Datum: floor under the robot's middle; x forward, y left, z up, in mm.

- Closes the bottom, rear and front of the sealed electronics hull of a tank-cleaning robot.
- Side walls: 2 mm stainless steel, inner faces at y ±96. They run from x −161 to 141; underside at z 22, lower corner radius 4.
- Rim on top: z 152 behind, 75.5 in front.
- Rear: M12 necks of a camera and a lamp at (y, z) (0, 62) and (−28, 62); M16 socket at (30, 90); a 42 x 56 pad for the water valves at (66, 116). A lifting eye at y 0, z 104 to 147, pulls with up to 720 N.
- Front: three M12 necks at y −24, 0 and 24, z 40.
- Bottom: M12 drain at (x, y) (8, −10); a 16 mm socket, to be sealed in, at (3.6, 17).
- Water jets, mud, detergent; 150 a year.

Three faces have to be watertight, and every seam is a possible leak. One strip, folded twice, makes all three, so no seam crosses the lower front and rear edges. The joints to the side walls, the rim and the 16 mm socket remain.

304 suits the wash and welds to the stainless walls. At 2 mm the strip matches their thickness, and seam heat spreads evenly. The folds have an inside radius of 2 and an outside radius of 4, which follows the walls' corners.

The laser cuts every opening in the flat blank, 0.2 mm over the thread or socket, so nothing is drilled after folding. At 150 a year this needs no tool of its own.

The lifting eye is the hard load. Its 720 N pulls on a thin wall, though close under the rim, which stiffens the top edge. A proof load must confirm it.

CAD program (FreeCAD, mm):

```python
"""Hull floor. Rear wall, floor and nose in one strip, welded between the side walls."""

from math import atan2, cos, degrees, hypot, radians, sin

import FreeCAD as App
import Part
from FreeCAD import Vector

UP = Vector(0, 0, 1)
FORE = Vector(1, 0, 0)
AFT = Vector(-1, 0, 0)
LEFT = Vector(0, 1, 0)
SHEET_T = 2
RIM_T = 4
GASKET_T = 3
SQUEEZE = 1
HULL_Y, HULL_REAR, HULL_NOSE, FLOOR_Z = 98, -161, 141, 22
WALL_Y = HULL_Y - SHEET_T
REAR_DECK, MID_DECK = 160, 136
DECK_LINE = [(-173, REAR_DECK), (-77, REAR_DECK), (-57, MID_DECK), (56, MID_DECK), (154, 77)]
RIM_TOP = SHEET_T + GASKET_T - SQUEEZE  # under the deck's face
REAR_EYES, NOSE_EYES, SOCKET = [(0, 62), (-28, 62)], [(0, 40), (-24, 40), (24, 40)], (30, 90)  # (y, z) of a camera and its lamps, and of the tether
PAN_X = -5
LINE_Y = 44
BULKHEAD_X = -92
HULL_DRAIN = (8, -10)
WEEP_R = 19
WEEP_TURN = -90
FUNNEL = (16, 18)


def polar(r, angle, centre=(0, 0)):
    return centre[0] + r * cos(radians(angle)), centre[1] + r * sin(radians(angle))


def hole(d, start, way, depth):
    return Part.makeCylinder(d / 2, depth, Vector(*start), way)


def height(x, down):
    """The height at x of the deck's line, so far under its face."""
    a, b = next((a, b) for a, b in zip(DECK_LINE, DECK_LINE[1:]) if x <= b[0])
    slope = (b[1] - a[1]) / (b[0] - a[0])
    return a[1] + (x - a[0]) * slope - down * hypot(1, slope)


def cross_edges(shape, z):
    """The edges that run from side to side at height z."""
    return [e for e in shape.Edges
            if abs(e.CenterOfMass.y) < 1e-4 and abs(e.CenterOfMass.z - z) < 1e-4]


FEED_ANGLE = degrees(atan2(LINE_Y, BULKHEAD_X - PAN_X))
HULL_WEEP = polar(WEEP_R, FEED_ANGLE + WEEP_TURN, (PAN_X, 0))

under, t = RIM_TOP + RIM_T, SHEET_T
rear, nose = height(HULL_REAR, under), height(HULL_NOSE, under)

points = [(HULL_REAR, rear), (HULL_REAR, FLOOR_Z), (HULL_NOSE, FLOOR_Z), (HULL_NOSE, nose), (HULL_NOSE - t, nose),
          (HULL_NOSE - t, FLOOR_Z + t), (HULL_REAR + t, FLOOR_Z + t), (HULL_REAR + t, rear)]
side = Part.makePolygon([Vector(x, -WALL_Y, z) for x, z in points + points[:1]])
strip = Part.Face(side).extrude(LEFT * (2 * WALL_Y))
strip = strip.makeFillet(2 * t, cross_edges(strip, FLOOR_Z))
strip = strip.makeFillet(t, cross_edges(strip, FLOOR_Z + t))

holes = []
for d, (y, z) in [(12.2, spot) for spot in REAR_EYES] + [(16.2, SOCKET)]:
    holes.append(hole(d, (HULL_REAR, y, z), FORE, t))
for y, z in NOSE_EYES:
    holes.append(hole(12.2, (HULL_NOSE, y, z), AFT, t))
holes.append(hole(12.2, (*HULL_DRAIN, FLOOR_Z), UP, t))
holes.append(hole(FUNNEL[0] + 0.2, (*HULL_WEEP, FLOOR_Z), UP, t))

result = strip.cut(holes).removeSplitter()
Part.show(result)
```
